Tightening this nut clamps the cable of a watertight plug, up to 22 mm thick, and it must not work loose on site. It screws onto an M44 × 2 neck thread 19 mm long; from the neck's end face, twelve plastic fingers stand out behind, their noses sloping at 35° from 31.8 mm diameter at 9.4 mm to 29 mm at 11.4 mm, and the nut must push them inward by 4.2 mm. The fingers cannot turn, and the slots between them are up to 3.2 mm wide. It sees 5 N·m by hand or spanner, a 100 N cable pull and 150 N sideways from someone leaning on it; 100,000 a year.

To move the fingers 4.2 mm, a 35° cone needs 4.2 / tan 35° = 6 mm of travel, three turns of the thread. A shoulder inside meets the neck's end after exactly that. Before tightening, 13.5 mm of thread is already engaged.

Three ribs, 0.35 mm high, stand on the cone and click into the slots between the fingers. With twelve slots the nut finds a hold every 30°. The ribs are steeper at the back, so it turns on more easily than off.

The outside has six flats, 48 mm across, for a spanner, with flutes between them for the hand. The cable entry is 23 mm and flares outward.

PA6 suits the load and is injection moulded. One core forms the cone and its ribs in the line of draw, and a sleeve round it forms the thread and unscrews.

CAD program (FreeCAD, mm):

```python
"""Gland nut, drawn before tightening. Z runs rearward, towards the cable entry; the neck's end face is at z = 138.5."""

import FreeCAD as App
import Part
from FreeCAD import Vector
from math import cos, radians, sin, sqrt, tan

DRAFT = 0.6
WALL = 2.5
THREAD_D = 44
NECK_END_Z = 138.5
NUT_R, NUT_Z, NUT_COLLAR_Z, NUT_END_Z, NUT_TURN = 26.5, 117.7, 126.8, 156.7, 18
NUT_BARREL_R, NUT_CROWN_R, NUT_EDGE, NUT_FLATS = 25.8, 22.2, 5.5, 48
FLUTES, FLUTE_R, FLUTE_ANGLE, BAR_W, BAR_R, BAR_END_Z = 6, 24, 124, 2.8, 24.9, 138.5
NUT_THREAD_Z, NUT_TRAVEL, ENTRY_R, NUT_CONE_R, NUT_CONE_ANGLE = 125, 6, 11.5, 16.4, 35
DETENTS, DETENT_H, DETENT_RAMP, DETENT_BACK = 3, 0.35, 1, 0.5
NUT_FLOOR_Z, NUT_SLOPE = NUT_END_Z - WALL, tan(radians(NUT_CONE_ANGLE))

ORIGIN, AXIS = Vector(0, 0, 0), Vector(0, 0, 1)


def lean(length):
    """What a drafted wall gives over its length."""
    return length * tan(radians(DRAFT))


def polar(r, angle):
    return r * cos(radians(angle)), r * sin(radians(angle))


def outline(points):
    """A closed outline in XZ; a third number rounds its corner."""
    corners = [Vector(p[0], 0, p[1]) for p in points]
    runs = []
    for i, p in enumerate(points):
        corner = corners[i]
        if len(p) == 3:
            radius = p[2]
            back = (corners[i - 1] - corner).normalize()
            ahead = (corners[(i + 1) % len(corners)] - corner).normalize()
            half = back.getAngle(ahead) / 2
            middle = corner + (back + ahead).normalize() * (radius / sin(half) - radius)
            runs.append([corner + back * (radius / tan(half)), middle, corner + ahead * (radius / tan(half))])
        else:
            runs.append([corner])
    edges = []
    for i, run in enumerate(runs):
        edges.append(Part.LineSegment(runs[i - 1][-1], run[0]).toShape())
        if len(run) == 3:
            edges.append(Part.Arc(*run).toShape())
    return Part.Face(Part.Wire(edges))


def make_dome():
    """The barrel, arched from the collar to a rounded crown."""
    start, crown = Vector(NUT_BARREL_R, 0, NUT_COLLAR_Z), Vector(NUT_CROWN_R, 0, NUT_END_Z)
    inward = Vector(-1, 0, -lean(1)).normalize()
    chord = crown - start
    radius = chord.Length ** 2 / (2 * chord.dot(inward))
    center = start + inward * radius
    # The rounded edge touches the arch from inside and the flat top
    edge_z = NUT_END_Z - NUT_EDGE
    edge_center = Vector(center.x + sqrt((radius - NUT_EDGE) ** 2 - (edge_z - center.z) ** 2), 0, edge_z)
    outward = (edge_center - center).normalize()
    touch = center + outward * radius
    top = edge_center + AXIS * NUT_EDGE
    arch_middle = center + (outward - inward).normalize() * radius
    edge_middle = edge_center + (outward + AXIS).normalize() * NUT_EDGE
    profile = Part.Wire([
        Part.LineSegment(top, Vector(0, 0, NUT_END_Z)).toShape(),
        Part.LineSegment(Vector(0, 0, NUT_END_Z), Vector(0, 0, NUT_COLLAR_Z)).toShape(),
        Part.LineSegment(Vector(0, 0, NUT_COLLAR_Z), start).toShape(),
        Part.Arc(start, arch_middle, touch).toShape(),
        Part.Arc(touch, edge_middle, top).toShape(),
    ])
    return Part.Face(profile).revolve(ORIGIN, AXIS, 360)


def hexagon(flat, z):
    corners = [polar(flat / cos(radians(180 / FLUTES)), i * 360 / FLUTES) for i in range(FLUTES)]
    points = [Vector(x, y, z) for x, y in corners]
    return Part.makePolygon(points + points[:1])


def bar_outline(half, z):
    """A bar with a round top end; its foot reaches below the collar face."""
    foot, shoulder = -BAR_W, BAR_END_Z - NUT_COLLAR_Z - BAR_W / 2
    a, b = Vector(half, foot, z), Vector(half, shoulder, z)
    c, d = Vector(-half, shoulder, z), Vector(-half, foot, z)
    return Part.Wire([
        Part.LineSegment(a, b).toShape(),
        Part.Arc(b, Vector(0, shoulder + half, z), c).toShape(),
        Part.LineSegment(c, d).toShape(),
        Part.LineSegment(d, a).toShape(),
    ])


def make_gland_nut():
    thread, stop, flat = THREAD_D / 2, NECK_END_Z + NUT_TRAVEL, NUT_FLATS / 2
    cone_z = NUT_FLOOR_Z - (NUT_CONE_R - ENTRY_R) / NUT_SLOPE
    length = NUT_END_Z - NUT_COLLAR_Z

    # Six flats, and between them flutes with a bar in each
    flats = Part.makeLoft([
        hexagon(flat + lean(length) / 2, NUT_COLLAR_Z),
        hexagon(flat - lean(length) / 2, NUT_END_Z),
    ], True, True)
    nut = make_dome().common(flats)

    mouth = polar(6, FLUTE_ANGLE / 2)
    vee = Part.Face(Part.makePolygon([
        Vector(FLUTE_R, 0, NUT_COLLAR_Z),
        Vector(FLUTE_R + mouth[0], -mouth[1], NUT_COLLAR_Z),
        Vector(FLUTE_R + mouth[0], mouth[1], NUT_COLLAR_Z),
        Vector(FLUTE_R, 0, NUT_COLLAR_Z),
    ]))
    flute = vee.extrude(Vector(-lean(1.5), 0, 1) * length)
    bar = Part.makeLoft([
        bar_outline(BAR_W / 2, 0),
        bar_outline(BAR_W / 2 + WALL * tan(radians(10)), -WALL),
    ], True, True)
    bar.Placement = App.Placement(
        Vector(BAR_R, 0, NUT_COLLAR_Z),
        App.Rotation(Vector(0, 1, 0), Vector(-lean(1.5), 0, 1), Vector(1, 0, lean(1.5))),
    )
    flute = flute.cut(bar)
    nut = nut.cut([flute.rotated(ORIGIN, AXIS, i * 360 / FLUTES) for i in range(FLUTES)])

    collar = outline([
        (0, NUT_Z), (NUT_R, NUT_Z, 0.4), (NUT_R - lean(NUT_COLLAR_Z - NUT_Z), NUT_COLLAR_Z, 0.5), (0, NUT_COLLAR_Z),
    ]).revolve(ORIGIN, AXIS, 360)
    nut = nut.fuse(collar).removeSplitter()

    # Thread, stop shoulder, closing cone and cable entry
    bore = outline([
        (0, NUT_Z), (NUT_R - 1.6, NUT_Z), (NUT_R - 1.8, NUT_THREAD_Z - 2), (thread, NUT_THREAD_Z), (thread, stop), (thread - 1.4, stop), (thread - 2, NUT_FLOOR_Z - 0.8, 0.9),
        (NUT_CONE_R + 1, NUT_FLOOR_Z - 0.8, 0.9), (NUT_CONE_R + 0.8, cone_z), (NUT_CONE_R, cone_z), (ENTRY_R, NUT_FLOOR_Z), (ENTRY_R + 0.1, NUT_FLOOR_Z + 0.8, 1), (ENTRY_R + 3, NUT_END_Z), (0, NUT_END_Z),
    ]).revolve(ORIGIN, AXIS, 360)
    nut = nut.cut(bore)

    # Ribs on the cone click into the slots between the fingers; their steeper backs keep the nut from working loose
    detent = Part.Face(Part.makePolygon([
        Vector(ENTRY_R - DETENT_H, 0, NUT_FLOOR_Z),
        Vector(ENTRY_R + DETENT_H, -2 * DETENT_RAMP, NUT_FLOOR_Z),
        Vector(ENTRY_R + DETENT_H, 2 * DETENT_BACK, NUT_FLOOR_Z),
        Vector(ENTRY_R - DETENT_H, 0, NUT_FLOOR_Z),
    ]))
    detent = detent.extrude(Vector(NUT_CONE_R - ENTRY_R, 0, cone_z - NUT_FLOOR_Z))
    detents = [detent.rotated(ORIGIN, AXIS, i * 360 / DETENTS - NUT_TURN) for i in range(DETENTS)]
    return nut.multiFuse(detents).removeSplitter()


result = make_gland_nut()
Part.show(result)
```
